This housing, with a flat cover below, carries a caged UV-C tube on a robot's lid and encloses its 230 V units. From the centre of its underside, y rearward, the tube's base, 44 x 24 mm, rises to 43 mm, where the glass begins. Four 4 mm guard rods end 27 mm up on a 73 mm circle, at 45 degrees; a 20 N knock on top must not loosen them. M4 screws come through the lid on a 166 mm circle, every 90 degrees from 30. The lid's rim is 94 mm behind. Units reach up from 5 mm: a ballast 28 x 98 x 19 at (-45, 0), three modules up to 48 x 26 x 16 at (18, -52), (5, 44) and (46, 0), and the tube's socket. Each hangs by two 2 mm ears on 2.9 mm tapping screws, to either side of its centre: the ballast's 54 mm off along y, the first two modules' 29 and 25 mm along x, the third's 18 mm and the socket's 19 mm along y. A rocker (19.2 x 12.9) sits at 0 degrees, an M12 gland at 78, a 5 mm pilot light in front. Twenty a year.

Mains parts call for a flame-retardant, insulating shell, and 20 a year do not justify a mould. I turn the outside from a disc of ABS V0 and mill the inside level by level. ABS turns brittle under UV-C, though, and bare it would do so on all faces that see the tube, among them the top that holds the rods. So I cover these faces with mica sheet, 0.5 mm thick, stuck on with silicone and cut out round the tube, the rods and the pilot light: a 144 mm disc on the top, and rings of 158 and 184 mm outside diameter on the two steps below. Each reaches the full width of its step, so that it also shades the rounded edge. The disc is threaded over the rods once their glue has set, before the tube goes in. Metal foil will not do: it would screen the microwave presence switch at (5, 44), which puts the lamp out when a person comes near.

The screw circle needs the full 184 mm across, but only low down. So the outside steps in, from 92 to 79 to 72 mm radius, and ends at 43 mm, level with the start of the glass. Walls are 2.5 mm.

Each rod stands 16 mm deep in a 10 mm boss, in a 4.3 mm hole with a countersunk mouth for glue. Lobes on the wall hold inserts for the lid's screws.

Rocker and gland get flats, since neither seals on a curve. Ten 3 mm holes near the ballast let out heat and the buzzer's sound. Inside corners have a 4.5 mm radius, but I mill them with an 8 mm cutter: a 9 mm one would not pass the 8.7 mm gap between a ballast boss and a screw lobe.

The model, in build123d:

```python
"""Lamp foot; mica sheet, 0.5 thick and not drawn, covers the faces that see the tube."""

import math
from build123d import *

SIDES = (1, -1)  # both signs, for the corners of the rocker's hole
CUT = Mode.SUBTRACT
ROCKER_HOLE = (19.2, 12.9)
FIT = 0.3
FOOT_H = 43
FOOT_WALL = 2.5
FOOT_STEPS = ((92, 27), (79, 35), (72, FOOT_H))  # radius, height
FOOT_R = FOOT_STEPS[0][0]
ROD_D = 4
ROD_PCD = 73
ROD_Z = 27
ROD_MOUTH = 7
TUBE_BASE = (44, 24, 28)
FOOT_PCD, FOOT_ANGLES, COVER_T, EAR_Z = 166, (30, 120, 210, 300), 1.5, 7
FITTING_Z, FITTING_R, CORD_ANGLE, PILOT_AT = 13.5, 91.2, 78, (6, -84)  # switch and gland sit on flats
SOCKET_EARS, BALLAST_AT, BALLAST_EARS = [(0, 19), (0, -19)], (-45, 0), [(0, 54), (0, -54)]
TIMER_AT, TIMER_EARS = (18, -52), [(29, 0), (-29, 0)]
SENSOR_AT, SENSOR_EARS, TILT_AT, TILT_EARS = (5, 44), [(25, 0), (-25, 0)], (46, 0), [(0, 18), (0, -18)]
FOOT_VENTS, FOOT_VENT_D, ROOM_R, CORNER_RELIEF = range(134, 171, 4), 3, 4.5, 3
PILOT = 2.3  # for 2.9 tapping screws


def polar(diameter, angles):
    return [(diameter / 2 * math.cos(math.radians(a)), diameter / 2 * math.sin(math.radians(a))) for a in angles]


def shifted(spots, by):
    return [(x + by[0], y + by[1]) for x, y in spots]


def post(d, zs, spots=((0, 0),), mode=Mode.ADD):
    with Locations(*[(x, y, sum(zs) / 2) for x, y in spots]):
        Cylinder(d / 2, abs(zs[1] - zs[0]), mode=mode)


def outline(points, plane=Plane.XZ):
    """A polygon; a third number rounds that corner."""
    with BuildSketch(plane) as sketch:
        Polygon(*[p[:2] for p in points], align=None)
        for p in points:
            if len(p) > 2:
                fillet(sketch.vertices().sort_by_distance(p[:2])[0], p[2])
    return sketch.sketch


def rounded(w, h, r, plane=Plane.XY):
    with BuildSketch(plane) as sketch:
        RectangleRounded(w, h, r)
    return sketch.sketch


def on_foot(angle, radius):
    (x, y), = polar(2 * radius, [angle])
    return Plane((x, y, FITTING_Z), x_dir=(-y, x, 0), z_dir=(x, y, 0))


ROD_ANGLES = (45, 135, 225, 315)
RODS = polar(ROD_PCD, ROD_ANGLES)
FOOT_SCREWS = polar(FOOT_PCD, FOOT_ANGLES)
ROCKER_CORNERS = [(u * (ROCKER_HOLE[0] / 2 - 1), v * (ROCKER_HOLE[1] / 2 - 1)) for u in SIDES for v in SIDES]
LAMP_EARS = SOCKET_EARS + shifted(BALLAST_EARS, BALLAST_AT) + shifted(TIMER_EARS, TIMER_AT) + shifted(SENSOR_EARS, SENSOR_AT) + shifted(TILT_EARS, TILT_AT)


def foot_room(r, lobes=(), bosses=()):
    """The inside at one level: lobes stand out from the wall, and bosses stand free; each is a spot and a diameter."""
    with BuildSketch() as room:
        Circle(r)
        for (x, y), d in lobes:
            with Locations(Pos(x, y) * Rot(0, 0, math.degrees(math.atan2(y, x))) * Pos(r / 2, 0)):
                SlotCenterToCenter(r, d, mode=CUT)
        if lobes:
            fillet([v for v in room.vertices() if any(math.dist((v.X, v.Y), at) < 2 * d for at, d in lobes) and math.hypot(v.X, v.Y) > r - 0.01], ROOM_R)
        if lobes and r > FITTING_R - FOOT_WALL:
            for angle in (0, CORD_ANGLE):
                split(bisect_by=on_foot(angle, FITTING_R - FOOT_WALL), keep=Keep.BOTTOM)
        for at, d in bosses:
            with Locations(at):
                Circle(d / 2, mode=CUT)
    return room.sketch


def foot_rooms():
    """Each level of the inside with the height at which it ends: the cover's seat, the screw lobes, the units' bosses, and the two upper steps."""
    (wide, shoulder), *steps = ((r - FOOT_WALL, z - FOOT_WALL) for r, z in FOOT_STEPS)
    screws, ears = [(at, 11) for at in FOOT_SCREWS], [(at, 8) for at in LAMP_EARS]
    outer = [at for at in LAMP_EARS if math.hypot(*at) > steps[-1][0] - 10]
    bosses = [ear for ear in ears if ear[0] not in outer] + [(at, 10) for at in RODS]
    return [(foot_room(wide), COVER_T), (foot_room(wide, screws), EAR_Z), (foot_room(wide, screws, ears), shoulder),
            *[(foot_room(r, [(at, d) for at in outer], bosses), z) for (r, z), d in zip(steps, (10, 20))]]


def tube_slot():
    return rounded(TUBE_BASE[0] + 0.6, TUBE_BASE[1] + 0.6, 10)


points, low, rooms, opening = [(0, 0)], 0, foot_rooms(), tube_slot()
for r, high in FOOT_STEPS:
    points += [(r, low), (r, high, 2.5)]
    low = high
with BuildPart() as foot:
    revolve(outline([*points, (0, low)]), Axis.Z)
    for room, z in rooms:
        extrude(room, z, dir=(0, 0, 1), mode=CUT)
    extrude(Pos(0, 0, FOOT_H) * opening, -FOOT_WALL, mode=CUT)
    for angle in (0, CORD_ANGLE):
        split(bisect_by=on_foot(angle, FITTING_R), keep=Keep.BOTTOM)
    with Locations(on_foot(0, FITTING_R)):
        Box(*ROCKER_HOLE, 2 * FOOT_WALL, mode=CUT)
        post(CORNER_RELIEF, (-FOOT_WALL, 0), ROCKER_CORNERS, CUT)
    with Locations(on_foot(CORD_ANGLE, FITTING_R)):
        post(12.4, (-FOOT_WALL, 0), mode=CUT)
    with Locations(*[on_foot(angle, FOOT_R) for angle in FOOT_VENTS]):  # for the ballast's heat and the buzzer
        post(FOOT_VENT_D, (-2 * FOOT_WALL, 0), mode=CUT)
    post(5, (COVER_T, COVER_T + 13), FOOT_SCREWS, CUT)
    with Locations(*[(x, y, FOOT_H) for x, y in RODS]):
        CounterSinkHole((ROD_D + FIT) / 2, ROD_MOUTH / 2, FOOT_H - ROD_Z, 90)
    post(PILOT, (EAR_Z, EAR_Z + 10), LAMP_EARS, CUT)
    post(5.1, (FITTING_Z, FOOT_H), [PILOT_AT], CUT)

result = foot.part
```
